- The cross shaft that sets a drawing compass's radius; a finger turns the wheel at its middle.
- Datum: the shaft's middle.
- Wheel: 2 mm wide, centred on the datum, bore 3.2 mm, with a counterbore 4.1 mm across and 0.4 mm deep in one face. It must not slip or shift.
- Two half nuts, right-hand on one side and left-hand on the other, each 3.2 mm long. Thread: 3 mm across, pitch 0.75 mm, 0.45 mm deep, flanks 40° included.
- Their centres travel from 4.8 to 24.4 mm from the datum.
- Each runs in a bush with a 3.1 mm cross hole. With the half nuts lifted, the shaft slides through.
- Loads: 22 N along the shaft at each half nut; 10 N sideways on the wheel.
- The case is 70 mm wide.
- The shop's thread rollers can't make a driving thread.
- 200,000 a year.

Rolling is ruled out for this thread, so I cold head the blank from C45 wire, with its collar and knurled seat, then cut both threads and nickel plate it.

Each thread runs from 2.4 to 27.3 mm, which covers the half nut's whole travel of 3.2 to 26.0 mm. Plain 2 mm ends with rounded tips bring the length to 59 mm. They enter the bushes easily at assembly, and small centres in them hold the shaft for cutting.

The wheel's seat is knurled and 3.28 mm across, 0.08 mm over the bore. The wheel is pressed up to a 4 mm collar, which sinks into the counterbore.

Beside the seat the shaft drops to 2 mm so that the thread tool can run out. That is the weakest place: 10 N on the wheel, with the bushes 24.4 mm out, bends it with 5 × 23 = 115 N mm, or about 150 MPa. C45 carries that well.

The model, in CadQuery:

```python
"""Spindle."""

from math import atan2, cos, hypot, radians, sin, tan
import cadquery as cq

PRESS = 0.08
SPREAD = 4.5
MODULE = 0.7
TEETH = 12
PIVOT_X = MODULE * TEETH / 2
BUSH_X, BUSH_Z = 0.7, -29
SPINDLE_L, END_D, END_L, END_R = 59, 2, 2.2, 0.5
THREAD_D, PITCH, THREAD_DEPTH, THREAD_ROOT, THREAD_ANGLE = 3, 0.75, 0.45, 0.18, 40
THREAD_FROM, CENTRE_D = 2.4, 0.9  # run-outs beside the wheel and centres in the ends, for cutting the threads
WHEEL_W = 2
WHEEL_BORE, LEAD_IN, STOP_D, STOP_T, STOP_SUNK = 3.2, 0.3, 4, 0.5, 0.4
THREAD_TO, STOP_X, SEAT_D = SPINDLE_L / 2 - END_L, STOP_SUNK - WHEEL_W / 2, WHEEL_BORE + PRESS
ARM = hypot(BUSH_X, BUSH_Z)
ARM_ANGLE = radians(SPREAD) + atan2(BUSH_X, -BUSH_Z)
NUT_X = PIVOT_X + ARM * sin(ARM_ANGLE)


def other_hand(part):
    return part.mirror("YZ")


def threaded(start, end, clear=0.0):
    """A right-hand length of the spindle along x; one groove faces -Y, the half nut's side, at x = NUT_X, one setting of the half nut's centre. clear raises crests and roots, and leaves the flanks."""
    r, root, slope = THREAD_D / 2 + clear, THREAD_D / 2 - THREAD_DEPTH + clear, tan(radians(THREAD_ANGLE / 2))
    floor = THREAD_ROOT / 2 + clear * slope
    mouth = floor + (THREAD_DEPTH + 0.03) * slope
    groove = (
        cq.Workplane("XZ")
        .polyline([(root, floor), (root, -floor), (r + 0.03, -mouth), (r + 0.03, mouth)])
        .close()
        .sweep(cq.Wire.makeHelix(PITCH, PITCH, r), isFrenet=True)
    )
    turns = range(int((start - NUT_X) // PITCH) - 1, int((end - NUT_X) // PITCH) + 2)
    grooves = cq.Workplane("XY").newObject([groove.val().moved(cq.Location((0, 0, k * PITCH))) for k in turns])
    rod = (
        cq.Workplane("XY", origin=(0, 0, start - NUT_X))
        .circle(r)
        .extrude(end - start)
        .edges("%CIRCLE")
        .chamfer(0.3)
        .rotate((0, 0, 0), (0, 0, 1), 100)
        .cut(grooves)
    )
    along = cq.Plane(origin=(NUT_X, 0, 0), xDir=(0, -1, 0), normal=(1, 0, 0))
    return cq.Workplane(obj=rod.val().moved(along.location))


spindle = (
    cq.Workplane("YZ", origin=(-SPINDLE_L / 2, 0, 0))
    .circle(END_D / 2)
    .extrude(SPINDLE_L)
    .edges("%CIRCLE")
    .fillet(END_R)
)
for side in (-1, 1):
    centre = cq.Solid.makeCone(
        CENTRE_D / 2, 0, CENTRE_D * cos(radians(30)),
        pnt=cq.Vector(side * SPINDLE_L / 2, 0, 0), dir=cq.Vector(-side, 0, 0),
    )
    spindle = spindle.cut(cq.Workplane(obj=centre))

# the collar that stops the wheel, its knurled seat, and a lead-in
x0, x1 = STOP_X - STOP_T, WHEEL_W / 2 + LEAD_IN
collar = (
    cq.Workplane("XY")
    .polyline([
        (x0, END_D / 4), (x1, END_D / 4), (x1, THREAD_D / 2), (WHEEL_W / 2, SEAT_D / 2),
        (STOP_X, SEAT_D / 2), (STOP_X, STOP_D / 2), (x0, STOP_D / 2),
    ])
    .close()
    .revolve(360, (0, 0, 0), (1, 0, 0))
)
half = threaded(THREAD_FROM, THREAD_TO)

result = spindle.union(collar).union(half).union(other_hand(half))
```
